Each end of a track's hollow beam needs closing with a piece that also anchors the end stop. Heights are from the floor, sideways distances from the track's centre line.

- The beam's end is 100 mm wide, from 200 to 300, and reaches from 75 to 255 mm high. Its wall is 6 mm thick.
- The end plate's inner face lies 40 mm beyond the beam's end. Its M10 screws are at 245, heights 110 and 215.
- The rail's seat is at 270 mm. Rail and carriage must be able to run on over the piece when the track is lengthened; an M8 rail screw then comes at 250.
- A removable stop block, 80 wide and 40 long, stands on top. Two M12 screws hold it, at 236 and 278, and a key 19.9 wide and 3.5 high under it takes the thrust.
- Buffer thrust: 14 kN on average in a crash, with peaks perhaps double. It acts along the track, at a height of 322 mm.
- 320 a year.

The gap between beam and end plate sets the thickness at 40 mm, so I use 100 x 40 flat bar in S235, sawn to length and welded on. It runs from 75 to 270 mm high and ends level with the rail's seat. The top is left with stock and finished together with that seat on the welded frame, because only then are the two truly level.

The cap's sides and foot are flush with the beam's, so a fillet finds no corner there. The face toward the beam therefore has a bevel of 5 x 45° along the foot and up both sides to 255 mm, which lets the weld 5 mm deep into the joint with the 6 mm wall. This makes the cap handed, since its holes are off centre and the two ends of a beam mirror each other: 160 a year get the bevel on one face, and 160 on the other. The model shows the first kind; the second differs only in the bevel's face. The seam is ground flush on the outer side, where a splice pad is welded across it.

A groove 20 wide and 4 deep crosses the top and takes the stop block's key. The key bears on 80 x 3.5 = 280 mm², so 14 kN gives 50 MPa and a doubled peak 100. The M12 screws need not carry the thrust in shear. They do hold the block against tipping: the thrust acts 54 mm above the key, and the screws stand 20 mm from the block's outer edge, so 14 x 54 / 20 = 38 kN pulls on the pair. That is 19 kN a screw, and 38 at a doubled peak. An M12 of class 8.8 bears 49, so the screws must be of that class at least, and fully tightened.

Both M12 threads are 32 deep from the groove's floor. The M8 thread for the later rail lies between them, 20 deep. The M10 threads for the end plate go right through, which is simple to drill.

The model, in build123d:

```python
"""Beam cap. Closes the tube and ends level with the rail's seat, so that rail and carriage can run on over it.
x is the distance from the track's centre line and y the height above the floor; z runs along the track, from the middle of the cap's thickness."""

from build123d import *

CAP_T, CAP_GROOVE = 40, (20, 4)
WELD_BEVEL = 5  # on the face toward the beam: here the one at -z, on the other hand the one at +z
BEAM_W, BEAM_H = 100, 180
BEAM_Y, BEAM_Z = 250, 75
BEAM_TOP = BEAM_Z + BEAM_H
PAD_T = 15
SEAT_Z = BEAM_TOP + PAD_T
END_SCREW_Y = 245
END_SCREW_ZS = (110, 215)
STOP_SCREW_YS = (236, 278)
STOP_TAP = 32


def facing(origin, way, x_dir=None):
    """The place of a round part whose +z points that way."""
    return Location(Plane(origin, x_dir=x_dir, z_dir=way))


CAP_RAIL_TAP = 20
GROOVE_Z = SEAT_Z - CAP_GROOVE[1]
ON_Y = (Align.CENTER, Align.MIN, Align.CENTER)

with BuildPart() as p:
    with Locations((BEAM_Y, BEAM_Z)):
        Box(BEAM_W, BEAM_H, CAP_T, align=ON_Y)
    chamfer(p.faces().sort_by(Axis.Z)[0].edges().sort_by(Axis.Y)[:-1], WELD_BEVEL)  # along the foot and up both sides
    with Locations((BEAM_Y, BEAM_TOP)):
        Box(BEAM_W, SEAT_Z - BEAM_TOP, CAP_T, align=ON_Y)
    with Locations((BEAM_Y, GROOVE_Z)):
        Box(BEAM_W, CAP_GROOVE[1], CAP_GROOVE[0], align=ON_Y, mode=Mode.SUBTRACT)
    with Locations(*[(END_SCREW_Y, z) for z in END_SCREW_ZS]):
        Hole(10 / 2)
    with Locations(*[facing((x, GROOVE_Z, 0), (0, 1, 0)) for x in STOP_SCREW_YS]):
        Hole(12 / 2, STOP_TAP)
    with Locations(facing((BEAM_Y, GROOVE_Z, 0), (0, 1, 0))):
        Hole(8 / 2, CAP_RAIL_TAP)

result = p.part
```
